- Covers the screw in the middle of a hand knob on a mower, and shows which cutting height is set.
- Datum: the knob's axis and the top rim of its plastic core.
- The core's rim is 41.0 mm outside and 36.4 mm inside. A bead inside narrows it to 35.6 mm, from 0.6 to 1.0 mm below the rim, ramped on both sides.
- A soft grip ring round the core has a 41.2 mm bore and stands 1 mm above the rim.
- The screw's head ends 1.8 mm below the rim.
- The scale is on the housing round the knob: lines 40° apart for each 10 mm of cut, from 20 to 90 mm, rising anticlockwise as seen from above. The 70 mm line lies 60° anticlockwise from the direction of the mower's nose. The mark must read 70 mm of cut when the knob is set there.
- The hand turns the grip, so the cap carries only a palm's pressure.
- Rain and sunlight. Removable for service.
- Make 40,000 a year.

The bead in the core offers a snap, which hides the screw without another fastener. The cap is a lid 2 mm thick with a skirt that plugs 3 mm into the core. The skirt is 36.2 mm across, so it passes the bead with 0.3 mm a side, then a groove drops over it. The groove's lower flank slopes, so the bead lets the cap go again. Only 1.5 mm of smooth upright edge shows above the grip, which nothing can get hold of, so the flange has a notch in its edge for a screwdriver, 6 mm wide, 2 mm deep and 2 mm high from its underside. The grip hides the notch's lower half, and the 1 mm above it takes a blade 0.8 mm thick. The notch lies in line with the pointer, where it can't pass for a second mark. A tapered end leads the skirt in.

The flange is 41.0 mm wide, sits on the core's rim and fills the grip's bore, so a palm presses on the rim and not on the snap. The top is 4 mm above the rim.

A sunk bar, 2 x 6 mm and 0.5 mm deep, is the pointer; it can't rub off as print would. The seated cap has about 0.05 mm of play a side, so without a key it could turn, and the mark would then show a false height. The skirt therefore has a slot 3 mm wide and 3 mm high, up from its lower end and in line with the pointer. A rib to fit it is asked of the core's designer, 2.8 mm wide and 1.5 mm in from the wall, from the pocket's floor to the rim, which faces the 70 mm line when the knob is set there. The cap then goes on in one position only, and the 0.1 mm a side between rib and slot lets the mark stray by 0.3°, or less than 0.1 mm of cut. ABS suits the snap but not the sunlight, which turns it yellow and brittle; the cap is moulded in ASA instead, which snaps as well and stands the weather. The groove is an undercut, and two slides form it; they draw along the pointer's line, so one of them forms the notch and the slot too.

The part in build123d (millimetres):

```python
"""Knob cap, as set for a cut of 70 mm. The knob's axis is z, the core's rim lies at z = 326, and the mower's nose points to -y."""

import functools
import math
from build123d import *

KNOB_Z = (310.5, 317, 327, 330)
KNOB_D = 48
DETENT_STEP = 40
CUT_Z, CUT_RANGE = 70, (20, 90)
KNOB_TURN = DETENT_STEP / 10  # degrees a mm of cut
CUT = Mode.SUBTRACT


def rect(u0, u1, v0, v1, r=0):
    return [(u0, v0, r), (u1, v0, r), (u1, v1, r), (u0, v1, r)]


def outline(points, z=0, inset=0, on=Plane.XY):
    """A sketch through corners (u, v) or (u, v, radius), z above its plane, with every side moved in by inset."""
    corners = [Vector(p[0], p[1], z) for p in points]
    turn = math.copysign(1, sum(a.cross(b).Z for a, b in zip(corners, corners[1:] + corners[:1])))
    edges, ends = [], []
    for k, p in enumerate(corners):
        a, b = (p - corners[k - 1]).normalized(), (corners[(k + 1) % len(corners)] - p).normalized()
        left = Vector(-a.Y - b.Y, a.X + b.X) / (1 + a.dot(b))
        p, hand = p + left * inset * turn, math.copysign(1, a.cross(b).Z)
        r = max(points[k][2] - inset * hand * turn, 0.3) if len(points[k]) > 2 and points[k][2] else 0
        run = r * abs(a.cross(b).Z) / (1 + a.dot(b))
        ends.append((p - a * run, p + (left - left.normalized()) * r * hand if r else None, p + b * run))
    for (start, middle, end), after in zip(ends, ends[1:] + ends[:1]):
        if middle is not None:
            edges.append(Edge.make_three_point_arc(start, middle, end))
        if (after[0] - end).length > 1e-6:
            edges.append(Edge.make_line(end, after[0]))
    return on * Face(Wire(edges))


def profile(points):
    """A sketch of (radius, z) to revolve about the z axis."""
    return outline(points, on=Plane.XZ)


def turned(points, at=(0, 0, 0)):
    return Pos(*at) * Solid.revolve(profile(points), 360, Axis.Z)


def block(x0, x1, y0, y1, z0, z1):
    return Solid.make_box(abs(x1 - x0), abs(y1 - y0), abs(z1 - z0), Plane((min(x0, x1), min(y0, y1), min(z0, z1))))


@functools.cache
def knob_cap_blank():
    (floor, low, high, top), r = KNOB_Z, KNOB_D / 2 - 3.8
    with BuildPart() as cap:
        revolve(profile([(0, top), (r - 3, top), (r + 0.2, top - 1.5), (r + 0.3, high - 1), (r - 2.04, high - 1), (r - 2.1, high - 2.7), (r - 2.7, high - 4), (r - 4, high - 4), (r - 4.1, top - 2), (0, top - 2)]), Axis.Z)
        revolve(profile(rect(r - 4.6, r - 3.8, top - 0.3, top + 1)), Axis.Z, mode=CUT)
        add(block(-1, 1, -15, -9, top - 0.5, top + 1).rotate(Axis.Z, (CUT_Z - sum(CUT_RANGE) / 2) * KNOB_TURN), mode=CUT)  # pointer
    return cap.part


def cap_groove():
    """The core's bead snaps into it; two slides form it."""
    high, r = KNOB_Z[2], KNOB_D / 2 - 3.8
    return turned([(r - 2.45, high - 1), (2 * KNOB_D, high - 1), (2 * KNOB_D, high - 6), (r - 1.5, high - 6), (r - 1.5, high - 3), (r - 2.45, high - 2.05)])


def cap_notch_and_slot():
    """In line with the pointer: the notch for prying the cap off, and the slot for the core's rib. One of the slides forms both."""
    high, r = KNOB_Z[2], KNOB_D / 2 - 3.8
    notch = block(-3, 3, -r - 1, 1.7 - r, high - 1.5, high + 1)
    slot = block(-1.5, 1.5, 1.8 - r, 5 - r, high - 5, high - 1)
    return [b.rotate(Axis.Z, (CUT_Z - sum(CUT_RANGE) / 2) * KNOB_TURN) for b in (notch, slot)]


with BuildPart() as cap:
    add(knob_cap_blank())
    add([cap_groove(), *cap_notch_and_slot()], mode=CUT)

result = cap.part
```
